If a fryer overheats, a safety limiter at the back of its control housing trips. Its reset button must be covered, so that nobody presses it by chance and no fat gets in, but staff must be able to open the cover with their fingers.

The limiter has a threaded bush, M10 x 1, held by a panel nut. From the nut's outer face, the bush stands out 5.7 mm. The button, 4 mm in diameter, comes out of its middle and reaches 9.2 mm. The cover must seat on the nut and never touch the button.

The back gets warm and is wiped with detergent. It may be opened only a few times a year, often with greasy hands. Make 4,000 a year.

The bush already offers a thread, so the cover is a small screw cap in glass-filled PBT, which stands warmth, fat and detergent.

It is 15 mm across and 14 mm high. The bore is 12 mm deep, so the cap seats on the nut with 2.8 mm left above the button. The M10 x 1 thread runs 7.5 mm deep, more than the 5.7 mm of bush, so the cap can't bottom on the bush first.

The cap is moulded with a plain, slightly tapered bore and tapped afterwards. At 4,000 a year that is simpler than a mould with an unscrewing core.

Eight flutes, half a millimetre deep, give greasy fingers a hold and still leave at least 1.7 mm of wall outside the thread. The outside tapers for the mould, and the top edge is rounded.

The part in OpenSCAD (millimetres):

```openscad
// Reset cover.

$fn = 96;

FLUTES = 8;
BUSH_D = 10;
CAP_D = 15;
CAP_H = 14;
CAP_DEPTH = 12;
CAP_THREAD = 7.5;
tapped = true;

CAP_TAPER = 0.5;   // radius lost from base to top
CAP_FILLET = 1.5;
eps = 0.01;

// Tapered body with a rounded top edge
module cap() {
    draft = atan(CAP_TAPER / CAP_H);
    arc_z = CAP_H - CAP_FILLET;
    arc_r = CAP_D / 2 - arc_z * tan(draft) - CAP_FILLET / cos(draft);
    steps = 24;

    rotate_extrude()
        polygon(concat(
            [[0, 0], [CAP_D / 2, 0]],
            [for (i = [0 : steps])
                let (a = draft + (90 - draft) * i / steps)
                [arc_r + CAP_FILLET * cos(a), arc_z + CAP_FILLET * sin(a)]],
            [[0, CAP_H]]
        ));
}

module flutes() {
    for (i = [0 : FLUTES - 1])
        rotate([0, 0, 180 / FLUTES + i * 360 / FLUTES])
            translate([CAP_D / 2 + 1.5, 0, -eps])
                cylinder(h = CAP_H + eps, r1 = 2, r2 = 2.5);
}

module bore() {
    translate([0, 0, -eps])
        cylinder(h = CAP_DEPTH + eps, r1 = BUSH_D / 2 - 0.5, r2 = BUSH_D / 2 - 0.65);
    if (tapped)
        translate([0, 0, -eps])
            cylinder(h = CAP_THREAD + eps, d = BUSH_D);
}

difference() {
    cap();
    flutes();
    bore();
}
```
